A surveying instrument stands on three levelling screws, each ending in an 8 mm ball, and we need the piece under each ball. The balls sit 60 mm from the instrument's centre, 120° apart. Each piece goes into a round pocket in the aluminium base plate, 10 mm across at its floor and 8.5 mm deep, and must hold the ball's centre 5.8 mm above that floor. The ball's underside has a flat 3 mm across. Together the three must stop the head from twisting about its centre, without play. They must also let the feet creep up to 0.2 mm in or out when the head is tilted by 3°. Take 130 N on one foot when the instrument is set down hard, in rain and grit. We use 6,000 a year.

No twist but free creep along the radius calls for a groove that points at the centre, not a cup. Three cups would fight each other as soon as the head tilts.

The groove is a 120° V. The ball touches each flank 2 mm to the side of the middle, outside its 3 mm flat, and has no sideways play. For a ball centre at 5.8 mm the groove's root lies 5.8 − 4/sin 60° = 1.2 mm above the pocket floor, which leaves that much metal under it.

The body is a plain disc, 9.9 mm across and 3.5 mm high, so it drops into the 10 mm pocket with room for adhesive and can be turned until the groove points inward. Contact is at two points, which would dent aluminium, so the seat is 420 stainless: turned from bar, the groove milled, then hardened. It also resists rust.

The part in FreeCAD (millimetres):

```python
"""Ball seat. The three grooves point at the middle: the balls have no play round it, and spread along them when the head is tilted.
Z is measured from the underside of the base plate, so the pocket's floor is at 1.5; the groove runs along X."""

import math
import FreeCAD as App
import Part
from FreeCAD import Vector

SIDES = (1, -1)
BALL_D = 8
BALL_Z = 7.3
BALL_SEAT_D, BALL_SEAT_Z0, BALL_SEAT_Z1, GROOVE_ANGLE = 10, 1.5, 5, 120


def tan(degrees):
    return math.tan(math.radians(degrees))


GROOVE_Z = BALL_Z - BALL_D / 2 / math.sin(math.radians(GROOVE_ANGLE / 2))


def ball_seat_blank():
    blank = Part.makeCylinder((BALL_SEAT_D - 0.1) / 2, BALL_SEAT_Z1 - BALL_SEAT_Z0, Vector(0, 0, BALL_SEAT_Z0))
    return blank.makeChamfer(0.3, [e for e in blank.Edges if isinstance(e.Curve, Part.Circle)])


bottom = Vector(-BALL_SEAT_D, 0, GROOVE_Z)
points = [bottom] + [Vector(-BALL_SEAT_D, s * (BALL_Z - GROOVE_Z) * tan(GROOVE_ANGLE / 2), BALL_Z) for s in SIDES] + [bottom]
groove = Part.Face(Part.makePolygon(points)).extrude(Vector(2 * BALL_SEAT_D, 0, 0))
seat = ball_seat_blank().cut(groove)

result = seat
Part.show(result)
```
